- The part joins two upright tubes in a drone's landing gear: a leg, and the end of a U-shaped tube that ties the front leg to the rear one.
- Datum: midway between the tubes; y from tube to tube, z up.
- Both tubes are 18 mm outside, with axes at y = ±15. Each has a 4.5 mm cross hole along x at z = 0. The U-tube ends at z = 10 and is closed there by a plug with an 18 mm head.
- One clamp in four also carries a plug holder. It sits on a flat side, 12 mm from the leg's axis, and its lips are 20.2 mm apart in height.
- In a firm landing the clamp passes up to 19 N m, about x, from tube to tube.
- 1,200 a year, used outdoors.

I mill this from 6061 bar as a block with two parallel bores, both cut in one set-up so that they stay parallel. The plug holder settles the outside: 24 mm wide and 20 mm high. Making all four alike avoids a special one.

The bores are 18.2 mm with a chamfer at each mouth, so drawn tube slides in. A bolt through each tube, in a 4.5 mm hole, stops it from sliding or turning.

The walls beside a bore are 2.9 mm thick. Two of them, 20 mm high and less the bolt hole, have a section modulus of 380 mm³, so 19 N m makes 50 MPa there.

Between the tubes the block is stronger than it needs to be. I scoop both sides with a 9 mm radius down to a 12 mm waist, where the stress is still only 24 MPa.

The part in OpenSCAD (millimetres):

```openscad
// Hanger clamp.

$fn = 96;

TUBE_PLAY = 0.2;
LEAD_IN = 0.4;
M4_CLEAR = 4.5;
FITTING_W = 24;
FITTING_ROUND = 9;
LEG_D = 18;
HANGER_GAP = 30;
HANGER_CLAMP_H = 20;

eps = 0.01;

// The room of a bore that runs down from z = 0, with its lead-in.
module socket(diameter, depth) {
    r = diameter / 2;
    rotate_extrude()
        polygon([
            [0, eps], [r + LEAD_IN, eps], [r + LEAD_IN, 0],
            [r, -LEAD_IN], [r, -depth], [0, -depth]
        ]);
}

module outline() {
    difference() {
        offset(r = FITTING_ROUND)
            square([FITTING_W - 2 * FITTING_ROUND,
                    HANGER_GAP + FITTING_W - 1 - 2 * FITTING_ROUND], center = true);
        for (s = [-1, 1])
            translate([s * (FITTING_W + 6) / 2, 0])
                circle(9);
    }
}

module clamp() {
    difference() {
        linear_extrude(HANGER_CLAMP_H, center = true)
            outline();
        for (y = [-HANGER_GAP / 2, HANGER_GAP / 2])
            translate([0, y, 0]) {
                for (m = [0, 1])
                    mirror([0, 0, m])
                        translate([0, 0, HANGER_CLAMP_H / 2])
                            socket(LEG_D + TUBE_PLAY, HANGER_CLAMP_H - 1);
                rotate([0, 90, 0])
                    cylinder(d = M4_CLEAR, h = FITTING_W + 2, center = true);
            }
    }
}

clamp();
```
